- This part joins two drives in a humanoid robot's right arm: the elbow's output turns it, and it carries the drive that twists the forearm.
- Datum: the elbow axis in the arm's mid-plane, with the arm hanging.
- Elbow output: its face points outward, 26 mm outboard. Pilot 16, 2 high; six M4 threads on 30; a 3 mm dowel on the same circle, in front of the axis and midway between two threads.
- Forearm output: its face points up, 46 mm below the elbow axis, and its own axis is vertical, 16 mm behind. The pattern is the same.
- The elbow's fixed side fills a 32 mm radius round its axis, out to 25 mm outboard; three screw heads stand 1.7 mm out of it. From 18 to 25 mm outboard it also runs up to the upper arm: its front edge leaves the radius at a tangent and ends 8 mm in front of the axis and 46 mm above it. The part swings forward and up round it through 140 degrees.
- Loads: 37 N m peak about the elbow; 36 N m peak about the forearm's axis, from its drive; 13 N m sideways from 4 kg in the hand.
- Used outdoors. 50 a year.

Two faces at right angles, with a fixed drive in the corner between them, call for an angle bracket. It is milled in one piece from 7075, since a joint in the corner would sit where the bending is greatest.

Both legs are 7 thick, enough to sink the M4 heads and still leave 4.5 mm under them. The upright leg starts at the elbow's output face and so passes the fixed side with 1 mm. The top of the shelf lies 39 mm below the axis, 7 clear of the 32 mm radius at every angle. It passes the screw heads with 5.3 mm, and at 140 degrees its front edge comes within 3.7 mm of the plate that runs up to the upper arm.

The corner is 44 wide. Sideways load bends it the weak way: 13,000 / (44 × 7² / 6) = 36 MPa. The elbow's own 37 N m bends the upright leg across its 44 mm, which gives less than half of that, and twists the shelf with about 56 MPa of shear. The forearm drive's 36 N m does the reverse: it bends the shelf across its 44 mm and twists the upright leg with about 55 MPa. 7075-T6 yields at about 290 MPa in shear. Each leg ends in a 22 mm radius round its output. The 16 mm offset is taken up by slanting the upright leg's sides.

The part in build123d (millimetres):

```python
"""Right forearm link."""

import math
from collections import namedtuple
from types import SimpleNamespace
from build123d import *

ELBOW_OFFSET = 16
LEAD_IN = 0.4
CLEARANCE = {2: 2.4, 2.5: 2.9, 3: 3.4, 4: 4.5, 5: 5.5, 6: 6.6, 8: 9}
SUNK_HEAD = 2.24  # ISO 10642, times the thread
BRACKET, OUT, PILOT_HEIGHT, OUTPUT_SCREWS = 7, 8, 2, 6
ROLLER_WIDTH = 8
ENCODER_MAGNET = (4, 2)
MAGNET_GAP = 2.5
ARM_CABLE = 6.5
Port = namedtuple("Port", "name deep wide high key body length boot pin_hole rating")
SMALL_PORT = Port("Small", 7, 24, 7, 0, 8, 14, ARM_CABLE + 1.5, 1.4, "2 power poles of 2 mm and 2 signal poles, 60 V 15 A, 38 A for 2 s")
SMALL_MOTOR = SimpleNamespace(name="Small", od=50, stack=8, length=16, gap_d=35, bore=26, rim=1.6, slots=18, poles=20, rated=0.25, peak=0.7, rpm=5000, grams=(84.5, 32.5))
WAVE_BEARING = (25, 41, ROLLER_WIDTH)
CUP_SPACER = 2.5
CUP_BOSS = 3
SMALL_BOARD = 47
SMALL_PAD = 3
SET_17 = dict(size=17, spline=60, spigot=48, width=6.5, pcd=54, pitch_d=43.2, boss=27.2, cup_bore=11, boss_pcd=19, pin_pcd=20, hub=(18.8, 4.6), shaft=8,
              bearing=WAVE_BEARING, flange=37, output=(30, 4), mount=(54, 3), capped=True, winding_z=-7.5, wall=4, can_screws=3)
SET_14 = dict(size=14, spline=50, spigot=38, width=6, pcd=44, pitch_d=35.6, boss=23, cup_bore=11, boss_pcd=17, pin_pcd=18.5, hub=(14.6, 4), shaft=6,
              bearing=WAVE_BEARING, flange=37, output=(30, 4), mount=(46, 3), capped=False, winding_z=-10.5, wall=8, can_screws=6)


def wave_sizes(wide=False, fused=False, **given):
    """The heights of can, motor and board count from seat, the face that the circular spline lies on."""
    d = SimpleNamespace(**given, wide=wide, fused=fused, pilot=16, dowel=3, mount_screws=6, port=SMALL_PORT, port_x=21, well=0, lead=1, ring=(7, 18, 2))
    d.ledge = PILOT_HEIGHT - d.bearing[2]
    d.cup_z = d.ledge - CUP_SPACER
    d.nose_z = d.cup_z - CUP_BOSS + 0.5
    d.od, d.seat, d.motor_z = d.spline + 4, d.cup_z - d.cup, d.winding_z - d.motor.length / 2
    d.floor = d.motor_z - d.motor.length / 2 - 1
    d.back = d.floor - d.wall
    d.bearing_z, d.can_end = d.floor + 4.5, d.seat + d.back
    d.board_d, d.board_z, d.lead_x = SMALL_BOARD, d.back - SMALL_PAD, -14
    d.rod_top = d.seat + d.board_z + MAGNET_GAP + ENCODER_MAGNET[1] + d.rod
    return d


FLAT = wave_sizes(name="Flat", kind="short cup component set", motor=SMALL_MOTOR, cup=7, cup_screw="Button", ratio=100, rated=16, peak=37, rod=45, grams=(75, 18, 45), **SET_17)
SLIM_DRIVE = dict(name="Slim", kind="high-torque cup component set", motor=SMALL_MOTOR, cup=18.5, cup_screw="Cap", ratio=100, rated=10, peak=36, rod=65, grams=(45, 18, 27), **SET_14)
SLIM = wave_sizes(fused=True, **SLIM_DRIVE)  # the drive that twists the forearm
ELBOW_FACE = 18
WRIST_YAW_Z = -46
X, Y, Z = Vector(1, 0, 0), Vector(0, 1, 0), Vector(0, 0, 1)
BELOW = (Align.CENTER, Align.CENTER, Align.MAX)
CUT = Mode.SUBTRACT
OVER = Rot(180, 0, 0)


def spot(point, normal=Z, across=None):
    """A place on a face, with z along the face's normal."""
    normal = Vector(normal)
    return Plane(point, across or (Z if abs(normal.X) > 0.9 else X), normal).location


def polar(radius, angle):
    return radius * math.cos(math.radians(angle)), radius * math.sin(math.radians(angle))


def circle_of(at, pcd, count, start=0):
    return [at * Pos(*polar(pcd / 2, start + 360 * k / count)) for k in range(count)]


def outline(circles):
    """The face inside a band that runs anticlockwise round circles (u, v, radius): a negative radius is a hollow, none a corner."""
    circles = [(Vector(c[0], c[1]), c[2] if len(c) > 2 else 0) for c in circles]
    if len(circles) == 1:
        return Face(Wire.make_circle(circles[0][1], Plane(circles[0][0])))
    runs, edges = [], []
    for (p, r), (q, s) in zip(circles, circles[1:] + circles[:1]):
        angle = math.degrees(math.atan2((q - p).Y, (q - p).X) - math.acos((r - s) / (q - p).length))
        runs.append((p + Vector(polar(r, angle)), q + Vector(polar(s, angle)), angle))
    for k, (p, r) in enumerate(circles):
        (_, start, come), (end, onward, go) = runs[k - 1], runs[k]
        if r:
            sweep_angle = (go - come) % 360 if r > 0 else -((come - go) % 360)
            edges.append(Edge.make_three_point_arc(start, p + Vector(polar(r, come + sweep_angle / 2)), end))
        edges.append(Edge.make_line(end, onward))
    return Face(Wire(edges))


def slab(axis, start, end, circles, mode=Mode.ADD):
    """Extrudes an outline along "x" (drawn in y, z), "y" (x, z) or "z" (x, y)."""
    low, high = sorted((start, end))
    plane = {"x": Plane.YZ.offset(low), "y": Plane.XZ.offset(-high), "z": Plane.XY.offset(low)}[axis]
    with BuildSketch(plane) as profile:
        add(outline(circles))
    extrude(profile.sketch, high - low, dir=plane.z_dir, mode=mode)


def holes(spots, diameter, depth):
    with Locations(*spots):
        Cylinder(diameter / 2, depth, align=BELOW, mode=CUT)


def bore(at, diameter, depth, lead=LEAD_IN):
    """A seat with its lead-in."""
    holes([at], diameter, depth)
    with Locations(at):
        Cone(diameter / 2, diameter / 2 + lead, lead, align=BELOW, mode=CUT)


def countersunk(spots, thread, depth):
    holes(spots, CLEARANCE[thread], depth)
    with Locations(*spots):
        Cone(thread / 2, SUNK_HEAD * thread / 2, (SUNK_HEAD - 1) * thread / 2, align=BELOW, mode=CUT)


def output_screws(d, at, thick=BRACKET):
    return circle_of(at * Pos(0, 0, OUT + thick), d.output[0], OUTPUT_SCREWS, 30)


def dowel_spot(d, at):
    return at * Pos(-d.output[0] / 2, 0, OUT)


def output_seat(d, at, thick=BRACKET):
    """Pilot bore, dowel hole and screw holes in the link that a drive turns."""
    bore(at * Pos(0, 0, OUT) * OVER, d.pilot, thick)
    holes([dowel_spot(d, at) * OVER], d.dowel, thick)
    countersunk(output_screws(d, at, thick), d.output[1], thick)


WRIST_YAW_AT = spot((0, 0, WRIST_YAW_Z - OUT), Z, -X)
ELBOW_OUT = spot((0, ELBOW_FACE, 0), Y, -X)


def make_left_forearm_link():
    near, top = ELBOW_FACE + OUT, WRIST_YAW_Z + BRACKET
    with BuildPart() as bracket:
        slab("z", WRIST_YAW_Z, top, [(-ELBOW_OFFSET, 0, 22), (22 - ELBOW_OFFSET, near), (-22 - ELBOW_OFFSET, near)])
        slab("y", near, near + BRACKET, [(-22 - ELBOW_OFFSET, top), (-22 - ELBOW_OFFSET, WRIST_YAW_Z), (22 - ELBOW_OFFSET, WRIST_YAW_Z), (0, 0, 22)])
        output_seat(FLAT, ELBOW_OUT)
        output_seat(SLIM, Pos(-ELBOW_OFFSET, 0) * WRIST_YAW_AT)
    return bracket.part


left = make_left_forearm_link()

with BuildPart() as right:
    add(left.mirror(Plane.XZ))

result = right.part
```
